Behind the removable belly panel of a reception robot sit two loudspeakers and a ticket printer. This part carries them, and the panel too.

Datum: the middle of the part's front plane; x to the right as seen from the front, y up.

- Two upright steel tubes, 25 mm square, lie behind it at x ±85. Their front faces are 87.5 back.
- Loudspeakers at (0, -98) and (0, -28): 60 mm baskets, screws on a 53 mm square.
- Printer at (-50, 93): body 78 x 76, screws at ±25 and ±45 from its middle.
- The panel's four pot magnets, 13 mm wide, hold at (±60, -118), (-60, 30) and (60, 116) with 10 N each.
- A visitor leaning on the panel presses one magnet with up to 80 N.
- Leads reach both devices from behind, between the tubes; hands reach them from the sides.
- 100 a year, indoors.

The magnets decide the material: the front must be steel. A 1.5 mm DC01 sheet with two bends makes a channel whose flanges run back 108 mm and lap the tubes by 20.5 mm, where they are welded. No separate brackets are needed.

The front is 296 mm high, enough for the printer's top screws with 10 mm of edge. It has two 61 mm holes for the loudspeakers and a 79.5 x 77.5 mm opening for the printer, with 0.75 mm to spare on each side. All screws are 2.9 mm tapping screws in 2.3 mm holes, which hold in thin sheet without nuts behind.

A magnet pressed with 80 N stands 37.5 mm from the flange. Over an 80 mm strip that bends the sheet with about 100 MPa, which DC01 bears. Each flange has two windows of 116 x 66 mm, through which hands reach the devices.

CAD program (CadQuery, mm):

```python
"""Baffle."""

import cadquery as cq

BELLY_Y = -165  # the belly panel's rim, from the robot's middle toward its back
TICKET_AT = (-50, 119)
THIN = 1.5  # steel sheet
TUBE = 25
PILOTS = {2.9: 2.3, 3.5: 2.8}  # holes for tapping screws
TUBE_X, TUBE_Y = 85, 60
SPEAKERS = [(0, -98), (0, -28)]  # from the middle of the belly panel
SPEAKER_PITCH = 53
BELLY_MAGNET = (13, 5, 8)  # pot, its height, stud
PRINTER = (78, 76, 52)
PRINTER_AT = (TICKET_AT[0], TICKET_AT[1] - 26)
PRINTER_HOLES = [(PRINTER_AT[0] + x, PRINTER_AT[1] + y) for x in (-25, 25) for y in (-45, 45)]


def shifted(points, *origins):
    return [(x + u, y + v) for u, v in origins for x, y in points]


def corners(width, height):
    return [(x * width / 2, y * height / 2) for x in (-1, 1) for y in (-1, 1)]


LAP_Y = -TUBE_Y + 8  # where the flanges end on the tubes, measured like BELLY_Y


def make_baffle():
    """Carries loudspeakers, printer and belly panel; its origin lies behind the middle of that panel."""
    x, reach = TUBE_X + TUBE / 2 + THIN, LAP_Y - BELLY_Y - BELLY_MAGNET[1]
    windows = (
        cq.Workplane("YZ")
        .pushPoints([(-68, -52), (68, -52)])
        .rect(116, 66)
        .extrude(x + THIN, both=True)
        .edges("|X")
        .fillet(12)
    )
    printer = (
        cq.Workplane("XY")
        .center(*PRINTER_AT)
        .rect(PRINTER[0] + 1.5, PRINTER[1] + 1.5)
        .extrude(-THIN)
        .edges("|Z")
        .fillet(2)
    )
    return (
        cq.Workplane("XY")
        .box(2 * x, 2 * 148, reach, centered=(True, True, False))
        .translate((0, 0, -reach))
        .edges("|Y and >Z")
        .fillet(2 * THIN)
        .faces("<Z or |Y")
        .shell(-THIN)
        .cut(windows)
        .cut(printer)
        .copyWorkplane(cq.Workplane("XY"))
        .pushPoints(SPEAKERS)
        .hole(61, THIN)
        .copyWorkplane(cq.Workplane("XY"))
        .pushPoints(shifted(corners(SPEAKER_PITCH, SPEAKER_PITCH), *SPEAKERS) + PRINTER_HOLES)
        .hole(PILOTS[2.9], THIN)
    )


result = make_baffle()
```
